A lifting post that is also a ladder: it stands in the socket-side wall of our generator set, between skid and lifting beam, from 530 to 2,070 mm above ground.

Half the lift, 28 kN, pulls it upward. It enters by a 20 mm head plate and leaves by a 15 mm foot plate. Both are 212 mm wide, lie inside the post's ends and have three M16 bolts 28 mm behind the wall's face. Another 212 mm plate closes the back, its rear face 115 mm behind the wall's face.

Canopy panels butt against both sides, 110 mm from the post's middle, with M8 bolts 25 mm behind the face. On the engine's side these are at 660 and 1,897 mm above ground, on the other at 690, 1,230, 1,770 and 2,030.

A fitter of 1,500 N climbs it toes first, onto treads inside. Rain runs down it. 120 a year.

The post is a channel with its back outward, so its face closes the wall, its legs take the panels' bolts, and the footholds lie within the wall. It is laser-cut and folded from 4 mm S235: 220 mm wide, 115 mm deep and 1,540 mm long.

Six footholds, 158 mm wide, follow at 270 mm pitch. Five are 166 mm high. The lowest would run down past the foot plate, so it stops flush with the plate's top, 15 mm above the post's end, and is 95 mm high. That keeps a strip of face across the bottom, and the rain runs out over it. A strip 20 mm high would dam the rain 5 mm deep round the M16 bolts.

The openings leave 31 mm of face at each side. With the legs, less one bolt hole, that is about 1,100 mm², so the mean pull is 28,000 / 1,100 = 25 MPa, without counting the back plate. Between footholds 104 mm of full face remains and ties the two sides together.

The panel bolts get 9 mm holes in the legs.

The part in FreeCAD (millimetres):

```python
"""Ladder post.

z = 0 is the post's lower end, 530 mm above ground; y = 0 is the wall's face, and +y points inward.
"""

import FreeCAD as App
import Part
from FreeCAD import Vector

BASE_H = 530
ENDS = -1, 1  # along x: the engine's side, the other side
BOLT_IN = 25
POST_W, POST_DEPTH, POST_T, POST_TOP = 220, 115, 4, 2070
STEP_W, STEP_H, STEP_PITCH, STEP_TOP, LOW_STEP_Z = 158, 166, 270, 1990, 545  # the lowest opening ends flush with the foot plate's top, to let rain out
STEP_Z = [STEP_TOP - k * STEP_PITCH for k in range(6)]
WALL_SEAM_Z = (690, 1230, 1770, 2030)
POST_SEAM_Z = (660, 1897)


def rounded(shape, r, middles):
    """The shape with a fillet on the edges that have these midpoints."""
    edges = [e for e in shape.Edges if any(e.CenterOfMass.distanceToPoint(m) < 1e-5 for m in middles)]
    return shape.makeFillet(r, edges)


def channel(w, depth, h, t, r):
    """An upright channel with its back on y = 0 and its legs toward +y; r is the inside radius."""
    outer = Part.makeBox(w, depth, h, Vector(-w / 2, 0, 0))
    outer = rounded(outer, r + t, [Vector(x, 0, h / 2) for x in (-w / 2, w / 2)])
    inner = Part.makeBox(w - 2 * t, depth, h + 2, Vector(t - w / 2, t, -1))
    inner = rounded(inner, r, [Vector(x, t, h / 2) for x in (t - w / 2, w / 2 - t)])
    return outer.cut(inner)


def step(bottom, top):
    """The cutter for a step opening."""
    cutter = Part.makeBox(STEP_W, POST_T + 2, top - bottom, Vector(-STEP_W / 2, -1, bottom))
    for z, r in ((bottom, 4), (top, 18)):
        cutter = rounded(cutter, r, [Vector(x, POST_T / 2, z) for x in (-STEP_W / 2, STEP_W / 2)])
    return cutter


def make_ladder_post():
    tops = [z - BASE_H for z in STEP_Z]
    post = channel(POST_W, POST_DEPTH, POST_TOP - BASE_H, POST_T, POST_T)
    cutters = [step(max(z - STEP_H, LOW_STEP_Z - BASE_H), z) for z in tops]
    for e, seams in zip(ENDS, (POST_SEAM_Z, WALL_SEAM_Z)):
        for z in seams:
            start = Vector(e * (POST_W / 2 - POST_T - 1), BOLT_IN, z - BASE_H)
            cutters.append(Part.makeCylinder(9 / 2, POST_T + 2, start, Vector(e, 0, 0)))
    return post.cut(cutters)


result = make_ladder_post()
Part.show(result)
```
